The rotating iron of a two-pole induction motor, 186 W at 3,450 rpm.

- It runs inside a stator with a 64 mm bore, 40 mm long, which has 24 slots. The radial gap must be 0.3 mm.
- It is shrunk onto a steel shaft of 20.04 mm and must pass on 2.5 N m.
- Aluminium is cast through it under pressure to form the conductors, with a ring at each end between 12 and 31 mm radius. No metal may escape into the air gap surface.
- Torque should be smooth, without locking to the stator's teeth at start.
- Demand is 3,000 a year.

Stamped 0.5 mm electrical steel, interlocked in the die, keeps eddy currents low. The stack is 40 mm long, to match the stator, and ground to 63.4 mm for the gap. The 20 mm bore gives 0.04 mm of interference on the shaft.

There are 18 conductor holes to the stator's 24. Both counts divide by six, so with straight holes six teeth would line up at once and could lock. The holes therefore twist by 15° over the length, which is one stator slot. Each rotor tooth is then spread over a whole slot pitch, and the pull toward the stator's teeth largely evens out. The twist must not be left out.

Each hole is pear-shaped, wide outside and narrow inside. The iron between neighbours is then nearly even, 4.8 mm at the outer round and 4.6 mm at the inner. A bridge of 1 mm closes the holes toward the gap and holds the metal in during casting. Inside them, 10.5 mm of iron remains round the shaft for the flux.

The part in build123d (millimetres):

```python
"""Rotor core."""

from math import asin, cos, degrees, radians, sin
from build123d import *

CORE_H = 40
BORE_D = 64
AIR_GAP = 0.3
SLOTS = 24
BARS = 18
BAR = (28.2, 2.5, 22, 1.5)  # place and radius of a bar's outer and inner round
SKEW = 360 / SLOTS
ROTOR_SEAT = 20


def polar(r, angle):
    return r * cos(radians(angle)), r * sin(radians(angle))


def turned(*points):
    """A solid of revolution about Z, from points of radius and height."""
    with BuildPart() as p:
        with BuildSketch(Plane.XZ):
            Polygon(*points, align=None)
        revolve(axis=Axis.Z)
    return p.part


def ring(bore, outside, z0, z1):
    return turned((bore / 2, z0), (outside / 2, z0), (outside / 2, z1), (bore / 2, z1))


def pear(outer, big, inner, small):
    """Two rounds on the x axis, by place and radius, and their tangents."""
    lean = degrees(asin((big - small) / (outer - inner)))
    (x0, y0), (x1, y1) = polar(big, 90 + lean), polar(small, 90 + lean)
    with BuildSketch() as s:
        with BuildLine():
            ThreePointArc((outer + x0, y0), (outer + big, 0), (outer + x0, -y0))
            ThreePointArc((inner + x1, y1), (inner - small, 0), (inner + x1, -y1))
            for side in (1, -1):
                Line((outer + x0, side * y0), (inner + x1, side * y1))
        make_face()
    return s.sketch


def rotor_bars():
    """Pear-shaped bars, skewed by one stator slot."""
    bar = Solid.extrude_linear_with_rotation(pear(*BAR).face(), (0, 0, 0), (0, 0, CORE_H), SKEW)
    return [bar.rotate(Axis.Z, 360 / BARS * k) for k in range(BARS)]


stock = 0

with BuildPart() as p:
    add(ring(ROTOR_SEAT - 2 * stock, BORE_D - 2 * AIR_GAP + 2 * stock, 0, CORE_H))
    add(rotor_bars(), mode=Mode.SUBTRACT)

result = p.part
```
